22,000,000 a year: these are the plates of a small motor's rotor core, eleven to a core 5.5 mm long.

The core is pressed on a 1.99 mm shaft and turns inside a two-pole magnet ring with an 18.4 mm bore, at 2,800 rpm. It has three wound poles. At its peak each pole carries 21 µWb.

Each pole takes 380 turns of wire, 0.125 mm over the enamel, laid by a flyer through the gaps between poles. The winding builds up 1.9 mm on each side and needs 8 mm² of section. Plastic liners take 0.55 mm from every steel face that the wire would meet.

Plates must arrive as one pack, with bores in line and poles aligned, and hold together while the shaft is pressed through. End pieces can accept small bumps on the pack's face up to 0.3 mm high.

At 2,800 rpm the flux alternates at only 47 Hz, so ordinary 0.5 mm electrical steel is thin enough. It is stamped in a progressive die.

The outside is 17.6 mm, for a 0.4 mm air gap. Arms 2.5 mm wide carry 21 µWb / (2.5 × 5.5 mm²) = 1.5 T; at 2 mm they would need 1.9 T. Between the 4.8 mm hub and the shoes, which start at 15.4 mm, 5.3 mm is free. Liners leave 4.2 mm, and 4.2 × 1.9 gives the 8 mm² of winding. The shoes are 1.1 mm thick, with 2 mm openings for the flyer.

Three half-sheared pegs, one in each arm at radius 5, stand 0.25 mm high. Each grips the next plate's pit by 0.02 mm, so the die aligns the plates and locks them together. With pegs on every plate, though, the die would lock each pack to the next as well, in one endless stack. So one plate in eleven, the end plate on the pegs' side, has its three locks pierced through as 0.8 mm holes, by punches that the die brings in on every eleventh stroke: it lets go of the neighbouring pack and still grips the pegs of its own. The program draws both plates, and its result is the one with pegs. The bore is 1.97 mm, a press fit.

CAD program (CadQuery, mm):

```python
"""Lamination."""

import cadquery as cq

CAN_D = 24
CAN_T = 0.8
CAN_BORE = CAN_D - 2 * CAN_T
SHAFT_D = 1.99  # a 2 mm motor shaft, for pressed turntables and pinions; plain from end to end
CORE_BORE = SHAFT_D - 0.02  # press fit
POLES = 3
MAGNET_T = 2
MAGNET_BORE = CAN_BORE - 2 * MAGNET_T
AIR_GAP = 0.4
CORE_D = MAGNET_BORE - 2 * AIR_GAP
LAMINATION_T = 0.5
HUB_D, ARM_W, SHOE_T, SLOT_OPENING, CORE_CORNER_R = 4.8, 2.5, 1.1, 2, 0.3
SHOE_BORE = CORE_D - 2 * SHOE_T
LOCK_D, LOCK_H, LOCK_R, LOCK_GRIP = 0.8, 0.25, 5, 0.02  # half-sheared interlocks, which the die drives home as it stacks the pack
TAB_ANGLE = 180 / POLES  # the slot openings lie midway between the poles
ARM_START = HUB_D / 4  # inside the hub, where the arms are still clear of each other


def pole_blank(outside):
    """Three T-shaped poles on a hub, the first along +x."""
    return (
        cq.Workplane("XY")
        .circle(outside / 2)
        .circle(SHOE_BORE / 2)
        .extrude(LAMINATION_T)
        .polarArray(outside / 2, TAB_ANGLE, 360, POLES)
        .rect(outside / 2, SLOT_OPENING)
        .cutBlind(LAMINATION_T)
        .polarArray((ARM_START + SHOE_BORE / 2) / 2, 0, 360, POLES)
        .rect(SHOE_BORE / 2 - ARM_START, ARM_W)
        .extrude(LAMINATION_T)
        .moveTo(0, 0)
        .circle(HUB_D / 2)
        .extrude(LAMINATION_T)
        .edges("|Z")
        .filter(lambda e: abs(e.Center().y) > CORE_CORNER_R)
        .fillet(CORE_CORNER_R)
    )


lamination = (
    pole_blank(CORE_D)
    .moveTo(0, 0)
    .circle(CORE_BORE / 2)
    .cutBlind(LAMINATION_T)
    .polarArray(LOCK_R, 0, 360, POLES)
    .circle((LOCK_D + LOCK_GRIP) / 2)
    .extrude(LAMINATION_T + LOCK_H)
    .polarArray(LOCK_R, 0, 360, POLES)
    .circle(LOCK_D / 2)
    .cutBlind(LOCK_H)
)

result = lamination
```
